The job is the first driven wheel in a servo gearbox. It takes the motor's torque and passes it to a small pinion fixed in its middle.

Heights are from the deck, radii from the wheel's axis. The motor pinion has 12 teeth, module 0.3, 20°, +0.4 module of shift. It is brass, 9.6 mm away, with teeth from 1.5 to below the deck's surface. The wheel's own pinion has 11 teeth of module 0.3 and +0.4 shift, turned down at its lower end to 3.52 mm across; that end starts at 0.25 mm. Another wheel passes overhead at 1.65 mm. A fixed flat stands 8.15 mm from the axis.

The reduction here is 4.33:1. Input at stall is 11 mN·m, and the wheel turns at up to 4,700 rpm in grease. 50,000 a year.

A ratio of 4.33 from 12 teeth asks for 52, which at module 0.3 also fits the 9.6 mm centre distance. The wheel takes −0.4 module of shift to match the pinion. Its tips are 15.96 mm across and pass the fixed flat by 0.17 mm.

The tooth load is 11 / 1.8 = 6.1 N, so a 1.0 mm face is enough and the teeth can stay unhardened. That thickness puts the top at 1.25 mm, 0.4 mm below the wheel overhead. Stainless steel 420 resists damp and is harder than its brass partner.

The torque leaves through a broached hole with the pinion's own tooth form, 3.50 mm across. It grips the turned-down teeth by 0.02 mm on tips and flanks. A plain round press fit this thin would rely on friction alone.

The wheel is a flat disc, so blanks can be hobbed straight across.

The part in build123d (millimetres):

```python
"""Wheel A. Origin on its axis, in its lower face, which runs 0.25 above the deck."""

import math
from collections import namedtuple
from build123d import *

Gear = namedtuple("Gear", "module teeth shift angle", defaults=(20,))
SHIFT, ROOT_FILLET = 0.4, 0.38  # in modules
BACKLASH = 0.012  # off each gear's teeth: 0.25 degrees at the output, and 0.7 with the play on pins and bearings


def stage(module, pinion, wheel):
    return Gear(module, pinion, SHIFT), Gear(module, wheel, -SHIFT)


def tip_d(gear):
    return gear.module * (gear.teeth + 2 + 2 * gear.shift)


def root_d(gear):
    return gear.module * (gear.teeth - 2.5 + 2 * gear.shift)


PINION_M, WHEEL_A = stage(0.3, 12, 52)
PINION_A, WHEEL_B = stage(0.3, 11, 49)
FACE_A = 1
FACE_B = 1.3
PRESS = 0.02
FLOAT = 0.05
GAP = 0.4  # between faces that pass each other; end float and tilt leave 0.12 at least, anywhere in the train
Pinion = namedtuple("Pinion", "gear length stub_d stub_l")
SHAFT_A = Pinion(PINION_A, FACE_A + FACE_B + 2 * GAP - FLOAT, 3.5, FACE_A)


def polar(r, angle):
    return r * math.cos(angle), r * math.sin(angle)


def flank(gear, thinning):
    """Radius and half angle along a tooth's side: two points of the root fillet, then the involute from its foot to the tip."""
    pressure, root, fillet_r = math.radians(gear.angle), root_d(gear) / 2, ROOT_FILLET * gear.module
    base = gear.module * gear.teeth / 2 * math.cos(pressure)
    at_base = (math.pi / 2 + 2 * gear.shift * math.tan(pressure) - thinning / gear.module) / gear.teeth + math.tan(pressure) - pressure
    first, last = (math.sqrt(max((r / base) ** 2 - 1, 0)) for r in (root + fillet_r, tip_d(gear) / 2))
    rolls = [first + (last - first) * k / 4 for k in range(5)]
    involute = [(base * math.hypot(1, roll), at_base - roll + math.atan(roll)) for roll in rolls]
    foot, wide = involute[0]
    return [(root, wide + fillet_r / root), (root + 0.3 * (foot - root), wide + 0.2 * fillet_r / root), *involute]


def toothed(gear, thinning=BACKLASH):
    """A spur gear in plan, with one tooth on +x."""
    side, step = flank(gear, thinning), 2 * math.pi / gear.teeth
    (root, wide), (tip, narrow) = side[0], side[-1]
    with BuildLine(mode=Mode.PRIVATE) as tooth:
        for way in (-1, 1):
            points = [polar(r, way * half) for r, half in side]
            ThreePointArc(*points[:3])
            Spline(*points[2:])
        ThreePointArc(polar(tip, -narrow), (tip, 0), polar(tip, narrow))
        ThreePointArc(polar(root, wide), polar(root, step / 2), polar(root, step - wide))
    with BuildSketch() as plan:
        make_face([edge.rotate(Axis.Z, k * math.degrees(step)) for k in range(gear.teeth) for edge in tooth.edges()])
    return plan.sketch


def stub_hole(pinion):
    """The broached hole that grips a pinion's stub teeth on their tips and flanks."""
    with BuildSketch() as plan:
        add(toothed(pinion.gear, BACKLASH + PRESS))
        Circle(pinion.stub_d / 2, mode=Mode.INTERSECT)
    return plan.sketch


gear = WHEEL_A
face = FACE_A
pinion = SHAFT_A

with BuildPart() as wheel:
    with BuildSketch():
        add(toothed(gear))
        add(stub_hole(pinion), mode=Mode.SUBTRACT)
    extrude(amount=face, dir=(0, 0, 1))

result = wheel.part
```
